- Short fixed finger grip on a rotary table's handwheel, opposite the crank handle, for nudging the wheel through small angles.
- It stands on the rim's outer face, 60 mm from the wheel's axis. The rim is 17 mm thick there and has an M10 thread right through.
- Fingers reach behind the rim, so its back must stay smooth.
- Load: up to 100 N sideways, taken at the peg's outer end.
- Wet with coolant and handled all day, so no sharp edges.
- 600 a year.

A finger and thumb need only a short grip, so the peg is 13 mm in diameter and stands 26 mm out of the rim. It does not revolve, because it is used for part turns.

Peg and M10 stud are one piece, turned from free-cutting bar. The stud is 15.5 mm long in a 17 mm rim, so its end stays 1.5 mm below the back. Under the shoulder the thread runs out into a relief 3 mm wide and 8 mm in diameter, which lets the peg seat flat.

The relief is the weakest section. With 100 N at the tip, the lever is 26 + 3 = 29 mm: 2,900 / (π × 8³ / 32) = 58 MPa, low for this steel.

The outer edge has a 1 mm chamfer for the fingers, and the peg is chrome plated against coolant.

The part in build123d (millimetres):

```python
"""Peg."""

from build123d import *

EDGE = 0.5
PEG_D = 13
PEG_L = 26
STUD_M = 10
STUD_L = 15.5
STUD_RELIEF = 8
RELIEF_W = 3


def half_section(*corners):
    """Half a turned section through (diameter, z) corners; a third number chamfers that corner, or rounds it if negative."""
    with BuildSketch(Plane.XZ) as section:
        Polygon(*[(d / 2, z) for d, z, *_ in corners], align=None)
        for d, z, size in (corner for corner in corners if len(corner) == 3):
            (chamfer if size > 0 else fillet)(section.vertices().sort_by_distance((d / 2, z, 0))[0], abs(size))
    return section.sketch


def stud_section(d, length, relief=None, lead=1):
    """A shank below z = 0, with a thread relief under the shoulder if its diameter is given."""
    neck = [(d, -RELIEF_W), (relief, -RELIEF_W), (relief, 0)] if relief else [(d, 0)]
    return half_section((0, -length), (d, -length, lead), *neck, (0, 0))


with BuildPart() as peg:
    revolve(half_section((0, 0), (PEG_D, 0, EDGE), (PEG_D, PEG_L, 1), (0, PEG_L)), Axis.Z)
    revolve(stud_section(STUD_M, STUD_L, STUD_RELIEF), Axis.Z)

result = peg.part
```
